A drive's display and keys need a lid against accidental touch, which a finger opens with about 3 N and which stays put both shut and 120 degrees open. It covers a front 40 mm wide and 29 mm high, lies flush with the panel below, and rests on a pad 2 mm behind its face; the keys end 2.5 mm behind that face. It turns on a fixed 2 mm pin, 9 mm behind the face and 3 mm below the top edge, beside a box whose sides stand 2.4 mm in from each edge; on each side, 2.2 mm ahead of the pin, the box has a fixed nub 0.75 mm high. Seen from the front, a fixed block on the box's right side, level with the shut lid's top edge and starting 5.2 mm behind the pin, stops the right arm at 120 degrees. It works in a cabinet at 40 °C, and 30,000 are wanted each year.

The fixed nubs can only hold the lid if the lid itself springs, so the material has to bend. I mould it in polycarbonate as a 2 mm plate with a 2 mm arm at each side. The arms pass the box with 0.4 mm of play.

Each arm has a relief 0.4 mm deep in its inner face. When the lid is shut, the nub lies in a groove; when it is open, behind a step. In between it spreads the arm by about 0.3 mm. Taken as a beam 4.9 mm long, the arm strains by 1.5 x 2 x 0.3 / 4.9² = 3.7 %. Polycarbonate yields at about 6 %; a PC-ABS blend would have little in hand. The 3 N at the finger is an estimate to be tested.

The pin holes are 2.2 mm, so the lid turns freely on the fixed pin. A tab 8 mm wide stands 5.5 mm out at the lower edge, where the lever is longest.

The model, in build123d:

```python
"""The lid, shut and seen from the front: x across from its left edge, y up from the drive's floor (its lower edge is at 143.3, its top edge at 172), z = 0 its face, with z toward the viewer."""

from math import cos, radians, sin
from build123d import *

WIDTH = 40
TOP = 172
FASCIA_T = 2
FLAP_Z = 143.3
PIVOT_X, PIVOT_Z, PIVOT_D, ARM_T, FLAP_OPEN = -9, 169, 2, 2, 120
ARM_DRAFT = 0.12
DETENT_R = 2.2
DETENT_W = 1
DETENT_DEPTH = 0.4
TAB_Y, TAB_W, TAB_H, TAB_L = 31, 8, 4, 5.5


def polar(r, angle):
    return r * cos(radians(angle)), r * sin(radians(angle))


def outline(points, plane=Plane.XY):
    """A face through points (x, y); a third number rounds that corner."""
    twice_area = sum(a[0] * b[1] - a[1] * b[0] for a, b in zip(points, [*points[1:], points[0]]))
    with BuildSketch(plane) as sketch:
        Polygon(*[p[:2] for p in (points if twice_area > 0 else points[::-1])], align=None)
        for x, y, radius in (p for p in points if len(p) > 2):
            fillet(sketch.vertices().sort_by_distance((x, y, 0))[0], radius)
    return sketch.sketch


def oblong(x0, x1, y0, y1, radius=0):
    return [(x, y, radius) if radius else (x, y) for x, y in ((x0, y0), (x1, y0), (x1, y1), (x0, y1))]


def detent_relief():
    """In an arm's inner face, as the flap's y and z. The nub lies in the groove when the flap is shut, and behind the step when it is open;
    between the two it spreads the arm by 0.3."""
    r, half = TOP - PIVOT_Z + 1, DETENT_W / 2
    step = polar(DETENT_R, FLAP_OPEN)[0] + half
    side = [(r, -r), (r, step), (half, step), (half, DETENT_R + half + 0.1)]
    return [(PIVOT_Z + y, PIVOT_X + z) for y, z in side + [(-y, z) for y, z in side[::-1]]]


r = TOP - PIVOT_Z
with BuildPart() as part:
    extrude(outline(oblong(0, WIDTH, FLAP_Z, TOP)), -FASCIA_T)
    extrude(outline(oblong(TAB_Y - TAB_W / 2, TAB_Y + TAB_W / 2, FLAP_Z, FLAP_Z + TAB_H, 1)), TAB_L, taper=3)
    for y in (0, WIDTH - ARM_T):
        with BuildSketch(Plane.YZ.offset(y)):
            Polygon((PIVOT_Z - r + 0.1, PIVOT_X), (TOP - 0.1, PIVOT_X), (TOP, -FASCIA_T), (PIVOT_Z - r, -FASCIA_T), align=None)
            with Locations((PIVOT_Z, PIVOT_X)):
                Circle(r - 0.1)
                Circle(PIVOT_D / 2 + 0.1, mode=Mode.SUBTRACT)
        extrude(amount=ARM_T)
        with BuildSketch(Plane.XZ.offset(-FLAP_Z)):
            for x in (y, y + ARM_T):
                Polygon((x - ARM_DRAFT, PIVOT_X - r), (x + ARM_DRAFT, PIVOT_X - r), (x, -FASCIA_T), align=None)
        extrude(amount=FLAP_Z - TOP, mode=Mode.SUBTRACT)
    with BuildPart(mode=Mode.SUBTRACT):
        front, back = ARM_T - DETENT_DEPTH, PIVOT_X - r
        extrude(outline(detent_relief(), Plane.YZ), WIDTH)
        extrude(outline([(front - 0.07, back), (WIDTH - front + 0.07, back), (WIDTH - front, PIVOT_X + r), (front, PIVOT_X + r)], Plane.XZ), -TOP, mode=Mode.INTERSECT)

result = part.part
```
